- Links a door's turning lock crank to the catch at the top of the frame.
- Datum: the crank pin's axis, door locked. Pin and guide are shoulder screws, 7 across and 6 long under the head.
- The fixed guide is 870.5 from the pin when locked and 896 when unlocked.
- The catch's flat begins 30 beyond the guide, and the frame's wall stands at 48. Unlocked, the tip must be less than 15 beyond the guide.
- The crank's centre screw, with a head 14.2 across, lies in the rod's plane. Unlocked, it sits 13.0 along the rod from the pin and 12.4 to one side.
- Loads: 320 N from the catch, square to the door; 70 N push along the rod.
- Indoors, 500 a year.

A flat bar in 5 mm S355 runs freely on 6 mm shoulders and needs only laser cutting, then 8 µm of zinc.

The tip reaches 35 beyond the guide, 5 mm onto the catch's flat, and draws back to 9.5. The guide slot measures 29.5 between its end centres: 25.5 of travel and 2 spare at each end, so the slot never stops the lock.

The catch bends the rod at the guide with up to 320 × 35 = 11.2 N·m. A bar 20 wide keeps 12.7 beside the 7.3 slot, which gives 212 MPa. At 14 wide it would be 400 MPa, above yield. Toward the crank the load fades, so the bar tapers to a 14 mm eye. Even at that width it would buckle only at about 400 N.

A 9 mm radius notch beside the eye clears the crank's screw head, which would otherwise overlap the edge by 1.7 mm when unlocked.

The model, in FreeCAD:

```python
"""Upper rod. Widest at its guide, where the catch bends it. The slot outruns the stroke, which ends in the handle."""

from math import cos, dist, radians
import FreeCAD as App
import Part
from FreeCAD import Vector

HEAVY = 2
LOCK_T = 5
FRAME_BOTTOM = 20
FRAME_TOP = 2018
TRAY_Z = FRAME_BOTTOM + HEAVY
ROOF_Z = FRAME_TOP - HEAVY
LOCK_X = 337
LOCK_Z = 1085
CRANK_R = 18
CRANK = CRANK_R * cos(radians(45))  # the crank stands at 45 degrees, locked and unlocked
ROD_PIN = (7, 6)
PIN_PLAY = 0.3
ROD_EYE, ROD_W, ROD_TIP, OVERRUN, GUIDE_X, GUIDE_IN = 14, 20, 35, 2, 330, 48
ROD_PINS = {up: (LOCK_X + up * CRANK, LOCK_Z + up * CRANK) for up in (1, -1)}
ROD_GUIDES = {1: (GUIDE_X, ROOF_Z - GUIDE_IN), -1: (GUIDE_X, TRAY_Z + GUIDE_IN)}


def rod_span(up, unlocked=False):
    """From a lock rod's eye to its guide."""
    x, z = ROD_PINS[up]
    return dist((x, z - 2 * up * CRANK * unlocked), ROD_GUIDES[up])


up = 1

guide, bore = rod_span(up), ROD_PIN[0] + PIN_PLAY
near, far, tip = guide - OVERRUN, rod_span(up, True) + OVERRUN, guide + ROD_TIP
edge = [(0, ROD_EYE / 2), (near - ROD_TIP, ROD_W / 2), (tip, ROD_W / 2)]
sides = Part.makePolygon([Vector(x, -y, 0) for x, y in edge] + [Vector(x, y, 0) for x, y in edge[::-1]])
eye = Part.Arc(Vector(0, ROD_EYE / 2, 0), Vector(-ROD_EYE / 2, 0, 0), Vector(0, -ROD_EYE / 2, 0))
rod = Part.Face(Part.Wire(sides.Edges + [eye.toShape()])).extrude(Vector(0, 0, LOCK_T))
corners = [e for e in rod.Edges if e.BoundBox.XMin > tip - 1 and e.BoundBox.ZLength > LOCK_T / 2]
rod = rod.makeFillet(3, corners)

r = bore / 2
slot = Part.Wire([
    Part.LineSegment(Vector(near, -r, 0), Vector(far, -r, 0)).toShape(),
    Part.Arc(Vector(far, -r, 0), Vector(far + r, 0, 0), Vector(far, r, 0)).toShape(),
    Part.LineSegment(Vector(far, r, 0), Vector(near, r, 0)).toShape(),
    Part.Arc(Vector(near, r, 0), Vector(near - r, 0, 0), Vector(near, -r, 0)).toShape(),
])
cuts = [
    Part.makeCylinder(r, LOCK_T),
    Part.Face(slot).extrude(Vector(0, 0, LOCK_T)),
    Part.makeCylinder(CRANK_R / 2, LOCK_T, Vector(CRANK, CRANK, 0)),  # clears the crank's centre screw when unlocked
]

result = rod.cut(cuts)
Part.show(result)
```
